- A loose feeler that sets the depth of a rolled groove in 1¼ to 2 in pipe.
- In use, the roll rests on the pipe. The fitter lays the gauge on a milled flat, 25.4 mm wide, turns a stop knob down onto it and pulls it out. The roll can then sink by the gauge's thickness.
- The knob is 22 mm across, on a 16 mm stem, so only a 3 mm rim reaches over the gauge.
- Wanted groove depth: 1.7 mm. Frame, pipe and grip give another 0.5 mm under load.
- It hangs with three others on a split ring of 1.6 mm wire, 25 mm across.
- Handled with wet gloves, outdoors. One for each tool, 1,000 a year.

The thickness is the part's whole function: 1.7 mm of groove plus 0.5 mm of give makes 2.2 mm. The 0.5 mm is an estimate, to be corrected after the first trial grooves.

Paint or plating would add to the thickness and wear off, so I use bare stainless steel 430. It is also magnetic, so it holds on a surface grinder's table. The outline is laser cut from sheet, and both faces are ground, because sheet tolerance would go straight into the groove.

It is 12.7 mm wide, half the flat, and 58 mm long, so the fingers stay clear of the knob. The free end is straight and can be pushed up against the stem, which puts it under the knob's 3 mm rim. Corners are rounded 1 mm. The hole is 4.5 mm, because a split ring's two coils lie side by side: 2 × 1.6 mm would fill a 3.2 mm hole, and the gauge would jam on the ring. At 4.5 mm it has 1.3 mm of play. The hole's centre is 4.05 mm from the end, which leaves 1.8 mm of metal there.

The three others share its outline, and the next one is 2.55 mm thick; taken by mistake, it makes the groove 0.35 mm too deep. So "A" and "1¼–2 in" are laser marked in 4 mm characters, lengthwise near the hole, after grinding. The laser only darkens the steel, because the burr of an engraved mark would add to the thickness. I ask the designer of the three others for the same hole, and for their own letters and pipe sizes marked in the same way.

The model, in FreeCAD:

```python
"""Gauge A."""

import FreeCAD as App
import Part
from FreeCAD import Vector

GROOVE_DEPTH = {"A": 1.7, "B": 2.15, "C": 2.2, "D": 2.3}
GIVE = {"A": 0.5, "B": 0.4, "C": 1, "D": 1.3}  # spring of frame and pipe, and the knurl's bite, under each wall's force
GAUGE_T = {k: round(GROOVE_DEPTH[k] + GIVE[k], 2) for k in GIVE}
GAUGE_W = 12.7
GAUGE_L = 58
GAUGE_HOLE = 4.5  # clears the split ring's two coils of 1.6 mm wire, side by side
GAUGE_EYE = 4.05  # from the hole's centre to the end


def gauge_blank(thickness):
    corner = Vector(-GAUGE_W / 2, GAUGE_EYE - GAUGE_L, -thickness / 2)
    blank = Part.makeBox(GAUGE_W, GAUGE_L, thickness, corner)
    upright = [e for e in blank.Edges if e.BoundBox.ZLength > thickness / 2]
    return blank.makeFillet(1, upright)


thickness = GAUGE_T["A"]  # ground to this, then laser marked near the hole with its letter and pipe sizes

eye = Part.makeCylinder(GAUGE_HOLE / 2, 2 * thickness, Vector(0, 0, -thickness))

result = gauge_blank(thickness).cut(eye)
Part.show(result)
```
